Closes the grease port in a guide block's end until a nipple takes its place.
- Datum: outer face of a 1.5 mm steel plate with a 6.2 mm hole. The plug must clamp this plate.
- Behind the plate is a plastic cap, tapped M6 x 0.75, 8 mm deep.
- Round the port, the seal leaves a notch 11 mm wide, with its floor 4.6 mm from the port's axis.
- Neighbouring screw heads stand 2.5 mm above the plate; the plug shouldn't stand higher.
- Grease behind it reaches 5 bar. Tightening torque is 0.5 N m.
- Users remove it with a common hand tool, in oil and coolant.
- 200,000 a year.

At 200,000 a year a small headed and threaded part is cold headed and thread rolled. 23MnB4 forms well and can then be hardened, which protects the key socket. Blackening finishes it.

Grease at 5 bar pushes with 28 mm² x 0.5 = 14 N, against about 0.5 / (0.2 x 0.006) = 420 N of clamping, so the plate stays clamped. The shank is 8 mm long: 1.5 mm pass the plate and 6.5 mm enter the cap, short of the thread's end.

The head is 8.5 mm wide, enough to bear on the plate round its 6.2 mm hole and still clear the notch. It is 2.3 mm high, below the screw heads, with a rounded edge. A 3 mm hexagon socket, 2 mm deep, takes an ordinary key. Under the head a 5.5 mm neck, 1.1 mm long, lets the rolled thread end before the bearing face.

The model, in CadQuery:

```python
"""Port plug."""

import math

import cadquery as cq

PORT_D = 6
PORT_PITCH = 0.75
PLUG_D, PLUG_H, PLUG_R, PLUG_KEY = 8.5, 2.3, 1.5, 3
PLUG_L, PLUG_NECK, PLUG_SOCKET, PLUG_POINT = 8, 5.5, 2, 0.4
NECK_L = 1.5 * PORT_PITCH

plug = (
    cq.Workplane("XY")
    .circle(PLUG_D / 2)
    .extrude(PLUG_H)
    .faces(">Z")
    .edges()
    .fillet(PLUG_R)
    .faces("<Z")
    .workplane()
    .circle(PLUG_NECK / 2)
    .extrude(NECK_L)
    .faces("<Z")
    .workplane()
    .circle(PORT_D / 2)
    .extrude(PLUG_L - NECK_L)
    .faces("<Z")
    .edges()
    .chamfer(PLUG_POINT)
)

socket = (
    cq.Workplane("XY", origin=(0, 0, PLUG_H))
    .polygon(6, PLUG_KEY / math.cos(math.pi / 6))
    .extrude(-PLUG_SOCKET)
)

result = plug.cut(socket)
```
